Inside a small traverse unit, 3,000 a year, this part carries all shafts and bearings, and fits a sleeve 20.1 × 23.5 mm inside and 108.04 mm long. With x from the unit's front face, y from its middle and z from the work, a feed screw at (0, 18.5) runs in flanged 3 × 7 × 3 mm bearings from x = 7.5 and 46.5, with a Ø10 gear motor from x = 61; Ø3 shafts lie at (−7.3, 7.5), x = 6 to 111, and (7.3, 8), x = 67 to 111. A 72.5 mm slide on the first shaft moves 19 mm from x = 12 and needs stops 0.5 mm beyond, which a stalled motor hits with 37 N; a Ø9 pick-up leaves in front at z = 6.8, end plates take M2 screws at (±7.8, 19.5), a switch board stands at y = −6.2 and a lifting plate at z = 5.2. A cable socket sits in the rear end plate at y = 0, z = 11.5; with its Ø11 nut and solder cups it reaches in to x = 104, and its wires run on from there. A lead clamp hangs under the top web on an M1.6 screw at x = 56, y = −7.8.

Feed screw and motor must share an axis, so one piece holds them: both bearing seats and the motor's bore are machined in one line. The rest is walls and pockets, which I die-cast in A380, drafted from a parting at the top web.

The frame is open below, so the slide goes in from there and the shafts are pushed through it. A side wall runs along +y only; the slide and the switch board need the other side. The bearing flanges sit on the outer sides of their walls, so thrust either way presses a flange against metal.

Behind the motor the web is open and the side wall alone holds the rear stop. The slide strikes about 16 mm to one side of it: 37 × 16 = 592 N·mm, over 12.9 × 2.5² / 6 = 13.4 mm³, is 44 MPa, and its lower position adds about 5. The casting yields at about 160.

It has 0.15 mm of play in the sleeve all round, and at 108 mm it is 0.04 mm shorter, so the end plates clamp the sleeve.

The model, in FreeCAD:

```python
"""Drive frame."""

import math
import FreeCAD as App
import Part
from FreeCAD import Vector

SIDES = (-1, 1)


def tan(degrees):
    return math.tan(math.radians(degrees))


def about(middle, size):
    return middle - size / 2, middle + size / 2


def grown(span, by):
    return span[0] - by, span[1] + by


DRIVE_L, DRIVE_W, DRIVE_H = 115, 23, 26.7
END_T = 3.5
CASE_X = (END_T, DRIVE_L - END_T)
FRAME_W = 19.8
FRAME_Z = (2, 25.2)
END_SCREWS = [(side * 7.8, 19.5) for side in SIDES]
TAP, END_TAP_DEEP, TAP_DEEP = 2, 5.5, 4  # ISO M2
ARCH_W = 10
ARCH_TOP = 13.4
TIGHT = 0.01
REAM_STOCK, REAM_SHORT = 0.2, 1  # a reamer takes so much, and stops so far before a shoulder
FRONT_WALL, MID_WALL, REAR_WALL = 11.5, (45, 48.7), 104
DIE_DRAFT, DIE_R, STOCK = 1.5, 0.8, 0.4  # of the castings; stock on their machined faces
WEB_Z = 23.2
SLEEVE_X, SLEEVE_R = (60, 88), 6.2
LEG_X, LEG_Y, LEG_Z = (58.4, 70.5), 5, 5.2
SCREW_Z = 18.5
BEARING, BEARING_FLANGE = (3, 7, 3), (8.1, 0.8)  # F683ZZ
BEARINGS_X = (FRONT_WALL - 1 - BEARING[2], MID_WALL[1] + BEARING_FLANGE[1] - BEARING[2])
FLANGE_ROOM, FLANGE_SEAT = 8.5, BEARINGS_X[0] + BEARING_FLANGE[1]
MOTOR_X = (61, 95)
MOTOR_D = 10
MOTOR_SCREW_X = 67
SHAFT_D = 3
SHAFT_Y = 7.3
SHAFT_Z = 7.5
SECOND_SHAFT_X = (67, 111)
SHAFT_SCREW_X = 107.5
BLOCK_Z = (3, 12)
PAD_T = 0.5
SHAFTS = [(-SHAFT_Y, SHAFT_Z), (SHAFT_Y, SHAFT_Z + PAD_T)]  # the secondary shaft runs between two PTFE pads
SMALL_TAP, SMALL_CORE, SMALL_CLEAR = 1.6, 1.25, 1.8  # ISO M1.6
CLAMP_X = (48, 56)
CLAMP_SCREW_Y = -7.8
WEB_SINK, WEB_SEAT = 2.7, WEB_Z + 1  # the web's clamp is screwed from above
DRIVE_BOARD_X = (64, 103.5)
DRIVE_BOARD_SCREWS, BOARD_SEAT_X = [(x, 22.8) for x in (71, 85)], (68, SLEEVE_X[1])
SOCKET_Z = 11.5
SOCKET_NUT = (11, 2)
LIFT_SCREWS = [(x, SHAFT_Y) for x in (60.3, 63.7)]


def slab(x, y, z):
    """A box between two places on each axis."""
    return Part.makeBox(x[1] - x[0], y[1] - y[0], z[1] - z[0], Vector(x[0], y[0], z[0]))


def rod(axis, at, d, span):
    """A cylinder along an axis; at is its place on the other two, in the order x, y, z."""
    a, b = at
    place, direction = {
        "x": (Vector(span[0], a, b), Vector(1, 0, 0)),
        "y": (Vector(a, span[0], b), Vector(0, 1, 0)),
        "z": (Vector(a, b, span[0]), Vector(0, 0, 1)),
    }[axis]
    return Part.makeCylinder(d / 2, span[1] - span[0], place, direction)


def post(at, d, root, tip, draft):
    """A round core along x that narrows from its root to a rounded tip."""
    length = abs(tip - root)
    direction = Vector(1 if tip > root else -1, 0, 0)
    cone = Part.makeCone(d / 2, d / 2 - length * tan(draft), length, Vector(root, *at), direction)
    return cone.makeFillet(DIE_R, [e for e in cone.Edges if abs(e.CenterOfMass.x - tip) < 0.001])


def rounded_rectangle(x, y, z, r):
    centres = [(x[1] - r, y[1] - r), (x[0] + r, y[1] - r), (x[0] + r, y[0] + r), (x[1] - r, y[0] + r)]
    arcs = [Part.makeCircle(r, Vector(*centre, z), Vector(0, 0, 1), 90 * i, 90 * i + 90) for i, centre in enumerate(centres)]
    edges = []
    for i, arc in enumerate(arcs):
        following = arcs[(i + 1) % 4]
        edges += [arc, Part.makeLine(arc.valueAt(arc.LastParameter), following.valueAt(following.FirstParameter))]
    return Part.Wire(edges)


def pad(x, y, root, tip, r, draft, tip_r=0):
    """A rounded pad or pocket along z that narrows from its root."""
    inset = abs(tip - root) * tan(draft)
    wires = [rounded_rectangle(x, y, root, r), rounded_rectangle(grown(x, -inset), grown(y, -inset), tip, r - inset)]
    if tip < root:
        wires.reverse()
    shape = Part.makeLoft(wires, True, True)
    if tip_r:
        shape = shape.makeFillet(tip_r, [e for e in shape.Edges if abs(e.CenterOfMass.z - tip) < 0.001])
    return shape


def profile(corners):
    """A face on the YZ plane from its corners, each as y, z and radius."""
    points = [Vector(0, y, z) for y, z, r in corners]
    bends = []
    for i, (y, z, r) in enumerate(corners):
        point = points[i]
        back = (points[i - 1] - point).normalize()
        ahead = (points[(i + 1) % len(points)] - point).normalize()
        angle = back.getAngle(ahead) / 2
        inward = (back + ahead).normalize()
        reach = r / math.tan(angle)
        bends.append((point + back * reach, point + inward * (r / math.sin(angle) - r), point + ahead * reach))
    edges = []
    for i, (start, middle, end) in enumerate(bends):
        if corners[i][2]:
            edges.append(Part.Arc(start, middle, end).toShape())
        edges.append(Part.makeLine(end, bends[(i + 1) % len(bends)][0]))
    return Part.Face(Part.Wire(edges))


def inside_corners(part):
    """The edges at which two faces of a part meet in a hollow corner."""
    faces = [(face, face.Edges) for face in part.Faces]
    hollow = []
    for edge in part.Edges:
        if edge.Length <= 0.01:
            continue
        middle = edge.valueAt((edge.FirstParameter + edge.LastParameter) / 2)
        normals = [face.normalAt(*face.Surface.parameter(middle)) for face, edges in faces if any(e.isSame(edge) for e in edges)]
        a, b = normals[0], normals[-1]
        # across a hollow corner, the way out of one face leads into the other
        if a.cross(b).Length > 0.3 and part.isInside(middle + (a - b) * 0.01, 1e-6, False):
            hollow.append(edge)
    return hollow


def arch(wide=ARCH_W, centre=ARCH_TOP - ARCH_W / 2, angle=0):
    """A round-topped opening, open below; without sizes, the one for the detector."""
    r = wide / 2
    foot, bottom = r + DRIVE_H * tan(angle), centre - DRIVE_H
    top = Part.Arc(Vector(0, r, centre), Vector(0, 0, centre + r), Vector(0, -r, centre)).toShape()
    sides = Part.makePolygon([Vector(0, -r, centre), Vector(0, -foot, bottom), Vector(0, foot, bottom), Vector(0, r, centre)])
    return Part.Face(Part.Wire([top] + sides.Edges))


def socket_room():
    """The gap in the frame's rear wall for the socket and its wires, open above."""
    opening = arch(SOCKET_NUT[0] + 0.4, 0, DIE_DRAFT)
    opening.rotate(Vector(0, 0, 0), Vector(1, 0, 0), 180)
    opening.translate(Vector(REAR_WALL - 1, 0, SOCKET_Z))
    return opening.extrude(Vector(DRIVE_L - REAR_WALL, 0, 0))


def frame_cores():
    """What the die's front and rear slides core out of the drive frame: the bearing's room, two thick corners, and the motor's bore."""
    cores = [post((0, SCREW_Z), FLANGE_ROOM - STOCK, 0, FLANGE_SEAT - STOCK, DIE_DRAFT)]
    for side in SIDES:
        cores.append(post((side * 6.5, 14.2), 3.3, 0, FLANGE_SEAT + 1, DIE_DRAFT))
    cores.append(post((0, SCREW_Z), MOTOR_D - STOCK, SLEEVE_X[1] + 2, MOTOR_X[0] + STOCK, 1))
    return cores


def frame_casting():
    """The drive frame as cast: its die parts under the web."""
    half, (low, top), ends = FRAME_W / 2, FRAME_Z, grown(CASE_X, 2 * STOCK)
    beyond, lean, side_y, side_low = half + 3, (WEB_Z - BLOCK_Z[1]) * tan(DIE_DRAFT), SLEEVE_R + 0.8, SCREW_Z - SLEEVE_R
    # web, end walls that stop the slide, side wall and leg
    web = slab(ends, (-beyond, beyond), (WEB_Z, top))
    parts = []
    for x in ((0, FRONT_WALL + lean), (REAR_WALL - lean, DRIVE_L)):
        parts.append(pad(x, (-beyond, beyond), WEB_Z, low, 1, DIE_DRAFT))
    parts.append(pad(CASE_X, (side_y, beyond), WEB_Z, side_low, 1, DIE_DRAFT))
    parts.append(pad(grown(LEG_X, lean), (LEG_Y - lean, beyond), WEB_Z, LEG_Z - STOCK, 1, DIE_DRAFT))
    # bearing wall and motor sleeve
    for x, r in (((MID_WALL[0], MID_WALL[1] + 1.5 * STOCK), SLEEVE_R - 1.6), (SLEEVE_X, SLEEVE_R)):
        section = profile([
            (-r, WEB_Z, 0),
            ((WEB_Z - side_low) * tan(DIE_DRAFT) - r, side_low, r - 0.2),
            (beyond, side_low, 0),
            (beyond, WEB_Z, 0),
        ])
        parts.append(section.extrude(Vector(DRIVE_L, 0, 0)).common(pad(x, (-beyond, beyond), WEB_Z, low, 1, DIE_DRAFT)))
    casting = web.multiFuse(parts).common(slab(ends, about(0, DRIVE_W), FRAME_Z)).removeSplitter().Solids[0]
    casting = casting.makeFillet(DIE_R, inside_corners(casting))
    casting = casting.cut(pad((LEG_X[1] + 2, SLEEVE_X[1] - 2), (4.6, 7.4), side_low, side_low + 2, 1.2, 5, DIE_R))
    # the web is open over the switch board and behind the motor
    for x, y in ((DRIVE_BOARD_X[0] - 1, -SLEEVE_R), (SLEEVE_X[1], side_y)):
        for root in (top, WEB_Z - DIE_R):
            flare = abs(root - WEB_Z) * tan(2.5) - 0.03
            casting = casting.cut(pad(grown((x, REAR_WALL - lean), flare), (-beyond, y + flare), root, WEB_Z, DIE_R + flare + 0.1, 2.5))
    seats = [pad(grown(BOARD_SEAT_X, -0.2), (-SLEEVE_R - STOCK, 0), WEB_Z, tip, 0.5, DIE_DRAFT) for tip in (top, SCREW_Z - 1)]
    casting = casting.multiFuse(seats).removeSplitter()
    casting = casting.cut(arch(angle=1).extrude(Vector(FRONT_WALL + 1, 0, 0)))
    casting = casting.cut(socket_room())
    # outside, drafted both ways from the parting
    foot = half - (WEB_Z - low) * tan(0.75)
    outside = profile([
        (-foot, low, 0.8),
        (foot, low, 0.8),
        (half, WEB_Z, 0),
        (half - 0.05, top, 1.8),
        (0.05 - half, top, 1.8),
        (-half, WEB_Z, 0),
    ])
    casting = casting.common(outside.extrude(Vector(DRIVE_L, 0, 0)))
    lower, upper = [pad(ends, (-beyond, beyond), WEB_Z, tip, 1, 1) for tip in (0, DRIVE_H)]
    casting = casting.common(lower.fuse(upper))
    for core in frame_cores():
        casting = casting.cut(core)
    return casting


wide, half = about(0, DRIVE_W), FRAME_W / 2
# both ends, and the seats of the lift plate, the rear bearing's flange and the switch board
frame = frame_casting().common(slab(CASE_X, wide, (0, DRIVE_H)))
cuts = [
    slab(grown(LEG_X, 1), wide, (0, LEG_Z)),
    rod("x", (0, SCREW_Z), FLANGE_ROOM, (MID_WALL[1], SLEEVE_X[1])),
    slab(grown(BOARD_SEAT_X, 1), (-half, -SLEEVE_R), FRAME_Z),
    # in one line: the bores of both bearing walls and of the motor
    rod("x", (0, SCREW_Z), BEARING[1] - TIGHT, (CASE_X[0], MID_WALL[1])),
    rod("x", (0, SCREW_Z), FLANGE_ROOM, (CASE_X[0], FLANGE_SEAT)),
    rod("x", (0, SCREW_Z), MOTOR_D - REAM_STOCK, (MOTOR_X[0], SLEEVE_X[1])),
    rod("x", (0, SCREW_Z), MOTOR_D, (MOTOR_X[0] + REAM_SHORT, SLEEVE_X[1])),
    rod("y", (MOTOR_SCREW_X, SCREW_Z), TAP, (0, half)),
]
# guide shafts and their set screws
for (y, z), start in zip(SHAFTS, (CASE_X[0], SECOND_SHAFT_X[0] - 1)):
    cuts.append(rod("x", (y, z), SHAFT_D, (start, CASE_X[1])))
    cuts.append(rod("z", (SHAFT_SCREW_X, y), TAP, (0, z)))
for at in END_SCREWS:
    cuts.append(rod("x", at, TAP, (CASE_X[0], CASE_X[0] + END_TAP_DEEP)))
    cuts.append(rod("x", at, TAP, (CASE_X[1] - END_TAP_DEEP, CASE_X[1])))
    cuts.append(rod("x", at, 0.8 * TAP, (CASE_X[0], CASE_X[0] + END_TAP_DEEP + 1)))
    cuts.append(rod("x", at, 0.8 * TAP, (CASE_X[1] - END_TAP_DEEP - 1, CASE_X[1])))
for at in LIFT_SCREWS:
    cuts.append(rod("z", at, SMALL_TAP, (LEG_Z, LEG_Z + TAP_DEEP)))
    cuts.append(rod("z", at, SMALL_CORE, (LEG_Z, LEG_Z + TAP_DEEP + 1)))
for at in DRIVE_BOARD_SCREWS:
    cuts.append(rod("y", at, SMALL_TAP, (-SLEEVE_R, TAP_DEEP - 1 - SLEEVE_R)))
    cuts.append(rod("y", at, SMALL_CORE, (-SLEEVE_R, TAP_DEEP - SLEEVE_R)))
for d, z in ((SMALL_CLEAR, WEB_Z), (WEB_SINK, WEB_SEAT)):
    cuts.append(rod("z", (CLAMP_X[1], CLAMP_SCREW_Y), d, (z, FRAME_Z[1])))
for tool in cuts:
    frame = frame.cut(tool)

result = frame
Part.show(result)
```
